Each joint drive of a robot hand has a small hardened worm. This part guides the worm's free tip. A hand has six drives, so 3,000 are needed a year.

- The tip is a ground steel journal of 1.97 mm. Measured from the end of the worm's chamber, it reaches 1.3 mm into the housing, with a 0.3 mm chamfer at its end.
- The aluminium housing has a 2.8 mm through bore there, with little metal round it. The chamber before it is 5.1 mm wide, but the worm's wheel reaches into it from one side, and leaves room for a flange of at most 4 mm across.
- A loose steel shim, 3 mm across, turns with the worm. It needs a bearing face 0.4 mm inside the chamber.
- Peak radial load is about 70 N, at up to 450 rpm, greased. Axial load is light, and comes only when the joint opens.
- The part must not work its way out during a million grips.

A ball bearing won't fit between a 1.97 mm journal and a 2.8 mm bore, so this is a plain bush. Phosphor bronze runs well on hardened steel. The journal bears on about 1.4 mm of length, which gives 70 / (2 × 1.4) = 25 MPa, at a sliding speed of only 0.05 m/s.

The seat is turned to 2.816 mm. That 0.016 mm of press is deliberately light, because the housing's wall is thin. The bore is made 2.02 mm and closes by about 0.01 mm as the bush goes in, because the thin wall takes up about half of the press. That leaves 0.04 mm of running play.

A flange, 3.8 mm across and 0.4 mm thick, gives the shim its face. It also keeps the bush from being pushed through the housing, and the shim in front of it keeps it from coming back out. The whole bush is 1.7 mm long, and comes off a bar lathe complete.

The model, in build123d:

```python
"""Worm bush. z = 0 is the flange's outer face, 0.4 mm before the end of the worm's chamber, and z runs into the housing."""

import math
from build123d import *

PRESS = 0.025  # press fits, added to the shaft
LEAD = 0.3
WORM_TIP_D, WORM_TIP_Z = 2, 3.6
WORM_BORE_Z = 2.3
FLANGE_H = 0.4
WORM_BUSH_D, WORM_BUSH_FLANGE_D = 2.8, 3.8
WORM_BUSH_PRESS = 0.016  # r6, a light press for the thin wall round that bush
PIVOT_D = 3
WIDE_D = 3.5
BUSH_D = 4
BUSH_L = 1.4
KNUCKLE_BUSH_L = 3.2
FLANGE_D = 5
WIDE_BUSH_D, WIDE_FLANGE_D = 4.3, 5.4
BUSH_CLOSING = 0.02  # allowed for what a bush's bore loses as it is pressed in; the worm bush, with its light press, loses about half of that
END_PLAY = 0.1
THUMB_CHEEK_X = 6.75
THUMB_HEAD_X = 9.1


def outline(points):
    """A face through corners (u, v), or (u, v, radius) where they are rounded."""
    if sum(a[0] * b[1] - a[1] * b[0] for a, b in zip(points, points[1:] + points[:1])) < 0:
        points = points[::-1]
    corners = []
    for before, point, after in zip(points[-1:] + points[:-1], points, points[1:] + points[:1]):
        at, radius = Vector(*point[:2]), point[2] if len(point) > 2 else 0
        back, on = (Vector(*before[:2]) - at).normalized(), (Vector(*after[:2]) - at).normalized()
        half = math.acos(max(-1, min(1, back.dot(on)))) / 2
        reach = radius / math.tan(half)
        corners.append((at + back * reach, at + (back + on).normalized() * (radius / math.sin(half) - radius), at + on * reach) if radius else (at,))
    edges = []
    for corner, following in zip(corners, corners[1:] + corners[:1]):
        if len(corner) == 3:
            edges.append(Edge.make_three_point_arc(*corner))
        if (corner[-1] - following[0]).length > 1e-6:
            edges.append(Edge.make_line(corner[-1], following[0]))
    return Face(Wire(edges))


THUMB_BUSH_L = THUMB_HEAD_X - THUMB_CHEEK_X + FLANGE_H - END_PLAY / 2
BUSHES = {
    "Knuckle bush": (PIVOT_D + BUSH_CLOSING, BUSH_D, KNUCKLE_BUSH_L, FLANGE_D),
    "Pivot bush": (PIVOT_D + BUSH_CLOSING, BUSH_D, BUSH_L, FLANGE_D),
    "Thumb bush": (PIVOT_D + BUSH_CLOSING, BUSH_D, THUMB_BUSH_L, FLANGE_D),
    "Wide bush": (WIDE_D + BUSH_CLOSING, WIDE_BUSH_D, THUMB_BUSH_L, WIDE_FLANGE_D),
    "Worm bush": (WORM_TIP_D + BUSH_CLOSING, WORM_BUSH_D, WORM_TIP_Z - WORM_BORE_Z + FLANGE_H, WORM_BUSH_FLANGE_D),
}


def bush_profile(name):
    hole, seat, length, flange = BUSHES[name]
    nose, outer = min(LEAD, (seat - hole) / 3), seat + (WORM_BUSH_PRESS if name == "Worm bush" else PRESS)
    return [(hole, 0), (flange, 0), (flange, FLANGE_H), (outer, FLANGE_H), (outer, length - nose), (outer - nose, length), (hole, length)]


def make_bush(name):
    with BuildPart() as bush:
        revolve(Plane.XZ * outline([(d / 2, z) for d, z in bush_profile(name)]), Axis.Z)
    return bush.part


knuckle_bush, bush, thumb_bush, wide_bush, worm_bush = map(make_bush, BUSHES)

result = worm_bush
```
